- A robot's cable hose, about 47 mm across, lies in a loop round the base's neck and drags over an iron deck as the arm turns. This part gives it a smooth floor.
- Datum: base axis, front at 0°.
- Deck: flat, about 15 mm thick, free from 240 to 357 mm radius; it may be drilled and tapped.
- The hose sweeps the deck from 115° through the front to −130°. A hose clamp begins at 122°.
- A thin upright wall, 280 mm in inside radius, stands on this part from −118° to 118°. It needs something inside it to keep its foot round.
- Load: the weight of hose and cables, sliding back and forth all day. Grease and dust are present.
- 600 a year.

The hose must slide without wearing through, so the tray is polypropylene: slippery, cheap and unharmed by grease. It is a flat sector, laser-cut from 4 mm sheet.

It runs from 262 to 356 mm radius and from about −136° to 118°, which covers the hose's sweep and stops short of the clamp. Corners are rounded to 6 mm.

Seven holes lie at 274.5 mm radius, out of the hose's way. Six of them are inside the upright wall. The heads of M6 cap screws there reach out to 279.5 mm, half a millimetre from the wall, and so keep its foot round. The seventh, at −129°, is past the wall's end and only holds the tray down. Plastic creeps under a screw head, so each hole is 8.4 mm wide and takes an 8 mm steel sleeve as long as the sheet is thick. The sleeve carries the preload. Its section is only 18 mm², so the screws are tightened to 3 N·m, with threadlocker: that gives about 2.5 kN and 140 N/mm². The usual 10 N·m of an M6 screw would put 460 N/mm² on the sleeve and crush it.

The holes are radial slots, 8.4 mm wide and 11 mm long, so that a warm tray stays flat. Polypropylene grows about 0.14 mm per metre and kelvin more than iron. In 20 K that is 0.8 mm at the holes' radius. Round holes of 8.4 mm would leave only 0.2 mm of play round the sleeves, and the tray would buckle up between its screws. The slots leave 1.5 mm each way. Their sides keep the tray centred, and the 10 mm screw heads overlap those sides and hold it down.

The part in build123d (millimetres):

```python
"""Glide tray."""

from math import acos, cos, radians, sin, tan
from build123d import *

def polar(r, angle):
    return (r * cos(radians(angle)), r * sin(radians(angle)))


def sector(r0, r1, a0, a1, corner=0):
    """Corners of a ring sector; rounded corners lie beyond its angles."""
    def end(r, a, way):
        return (*(p + q for p, q in zip(polar(r, a), polar(corner, a + 90 * way))), corner)

    def arc(r):
        count = 1 + int((a1 - a0) // 180)
        half = (a1 - a0) / count / 2
        return [(*polar(r / cos(radians(half)), a0 + (2 * k + 1) * half), r) for k in range(count)]

    return [end(r0, a0, -1), end(r1, a0, -1), *arc(r1), end(r1, a1, 1), end(r0, a1, 1), *reversed(arc(r0))]


SHELF_R = 280
GLIDE = 4
TRAY_ANGLES = range(-129, 112, 40)
TRAY, TRAY_SPOTS = sector(262, 356, -135, 117, 6), [polar(SHELF_R - 5.5, a) for a in TRAY_ANGLES]  # its screws' heads keep the upright wall's foot round
TRAY_SLEEVE = (6.4, 8)  # a steel sleeve takes each screw's preload
TRAY_SLOT = (11, TRAY_SLEEVE[1] + 0.4)  # radial length and width: the tray grows more than the deck when warm


def outline(corners):
    """A closed wire through corners (u, v), or (u, v, radius) where they are rounded."""
    points = [Vector(c[0], c[1]) for c in corners]
    ends, edges = [], []
    for k, (corner, p) in enumerate(zip(corners, points)):
        r = corner[2] if len(corner) > 2 else 0
        a, b = (points[k - 1] - p).normalized(), (points[(k + 1) % len(points)] - p).normalized()
        half = acos(max(-1, min(1, a.dot(b)))) / 2
        reach = r / tan(half)
        ends.append((p + a * reach, p + (a + b).normalized() * (r / sin(half) - r) if r else None, p + b * reach))
    for k, (start, middle, end) in enumerate(ends):
        following = ends[(k + 1) % len(ends)][0]
        if middle:
            edges.append(Edge.make_three_point_arc(start, middle, end))
        if (following - end).length > 1e-6:
            assert (following - end).dot(points[(k + 1) % len(ends)] - points[k]) > 0, f"the radius at {corners[k]} is too large"
            edges.append(Edge.make_line(end, following))
    return Wire(edges)


corners = TRAY
thick = GLIDE
slots = list(zip(TRAY_SPOTS, TRAY_ANGLES))
windows = ()

with BuildPart() as piece:
    with BuildSketch():
        add(Face(outline(corners)))
        for spot, angle in slots:
            with Locations(spot):
                SlotOverall(*TRAY_SLOT, rotation=angle, mode=Mode.SUBTRACT)
        for window in windows:
            add(window, mode=Mode.SUBTRACT)
    extrude(amount=thick)

result = piece.part
```
